This is the fixed core of a direct-drive motor that turns a drone's camera about its yaw axis, and in a second copy about its roll axis, 300 a year in all. From its back face, it holds two 6 x 13 x 5 mm bearings with their outer faces 2.7 and 13.7 mm up, and a stator of 15 mm bore and 6 mm length standing 6.5 mm up, whose 1.2 mm lead comes through 9.4 mm from the axis, at 90°; four M2 screws on a 25 mm circle fix it from behind, where a shaft magnet and its sensor need a room 20 mm wide. A 2 mm pin on the moving link, 20.5 mm from the axis and reaching to 1.7 mm above the back face, must be stopped 155° either side of 103° for yaw and 90° either side of -23° for roll, and a landing puts up to 50 N on the link 53 mm from the bearings' middle.

Bearings and stator must share one axis, or the small air gap closes on one side. So I turn both seats on one piece of 6061-T6 bar.

A tube of 14.95 mm carries the stator outside and the bearings inside, in 13.02 mm seats for retaining compound. A 1 mm land between the bearings locates both. The wall is just under 1 mm. A 16.5 mm shoulder sets the stator's height.

The flange is 38 mm across and 5 mm thick, with four M2 threads, a 2 mm lead hole, and a recess of 21 x 2.7 mm for magnet and sensor. Its rim has four radial M2 threads for stop screws, two for each axis, so one part serves both. With a 3.8 mm head and a 2 mm pin, each thread lies 8.1° beyond the stop angle.

The bearings' centres are only 6 mm apart, so a landing gives 50 x 53 / 6 = 440 N on each, and the load itself adds 25 N to one of them. That has to be tested.

The model, in OpenSCAD:

```openscad
// Large carrier.

$fn = 96;
eps = 0.01;

PITCH = 0.4;  // M2
CAP_HEAD_D = 3.8;  // M2, ISO 4762
DOWEL_D = 2;
BOND = 0.1;
SIDES = [1, -1];
LARGE = 38;  // yaw and roll
BEARING_D = 13;
BEARING_W = 5;
BEARING_STEP = 11.6;
FLANGE_T = 5;
RECESS_D = 21;
RECESS_H = 2.7;
BEARING_GAP = 1;
BEARING_Z = [RECESS_H, RECESS_H + BEARING_W + BEARING_GAP];
TUBE_TOP = BEARING_Z[1] + BEARING_W;
STATOR_BORE = 15;
STATOR_SHOULDER = 16.5;
STATOR_Z = 6.5;
BEARING_SEAT = BEARING_D + 0.02;
BACK_CIRCLE = 25;
PHASE_R = 9.4;
PHASE_D = 2;
// the end stops lie a little beyond the controller's limits
YAW_RANGE = 150;
ROLL_RANGE = 85;
OVERRUN = 5;
FINGER_OUT = 1.5;
STOP_SCREW = 3;
FINGERS = [[103, YAW_RANGE], [-23, ROLL_RANGE]];  // the dowel's angle in mid range, and that range

// Four places on a circle, on the diagonals.
module square_of(circle) {
    for (k = [0:3])
        rotate(45 + 90 * k) translate([circle / 2, 0, 0]) children();
}

// A blind thread below z = 0, drilled two pitches deeper.
module tapped(d, depth) {
    translate([0, 0, -depth])
        cylinder(d = d, h = depth + eps);
    translate([0, 0, -depth - 2 * PITCH])
        cylinder(d = d - PITCH, h = depth + 2 * PITCH + eps);
}

// Revolves (diameter, z) corners about z.
module turned(outline) {
    rotate_extrude()
        polygon([for (p = outline) [p[0] / 2, p[1]]]);
}

// Where the stop screws of yaw and of roll stand on the carrier's rim.
module stop_seats(d) {
    for (finger = FINGERS, s = SIDES) {
        beyond = finger[1] + OVERRUN + asin((DOWEL_D + CAP_HEAD_D) / (d + 2 * FINGER_OUT));
        rotate(finger[0] + s * beyond)
            translate([d / 2, 0, FLANGE_T / 2])
                rotate([0, 90, 0])
                    children();
    }
}

d = LARGE;

tube = STATOR_BORE - BOND / 2;
shoulder = BEARING_Z[0] + BEARING_W;

difference() {
    turned([
        [RECESS_D, 0], [d - 0.6, 0], [d, 0.3], [d, FLANGE_T - 0.3], [d - 0.6, FLANGE_T],
        [STATOR_SHOULDER, FLANGE_T], [STATOR_SHOULDER, STATOR_Z], [tube, STATOR_Z],
        [tube, TUBE_TOP - 0.3], [tube - 0.6, TUBE_TOP],
        [BEARING_SEAT + 0.6, TUBE_TOP], [BEARING_SEAT, TUBE_TOP - 0.3],
        [BEARING_SEAT, BEARING_Z[1]], [BEARING_STEP, BEARING_Z[1]],
        [BEARING_STEP, shoulder], [BEARING_SEAT, shoulder],
        [BEARING_SEAT, RECESS_H + 0.3], [BEARING_SEAT + 0.6, RECESS_H], [RECESS_D, RECESS_H]
    ]);
    square_of(BACK_CIRCLE)
        translate([0, 0, -eps]) cylinder(d = 2, h = FLANGE_T + 2 * eps);
    translate([0, PHASE_R, -eps])
        cylinder(d = PHASE_D, h = FLANGE_T + 2 * eps);
    stop_seats(d)
        tapped(2, STOP_SCREW + 1.5 * PITCH);
}
```
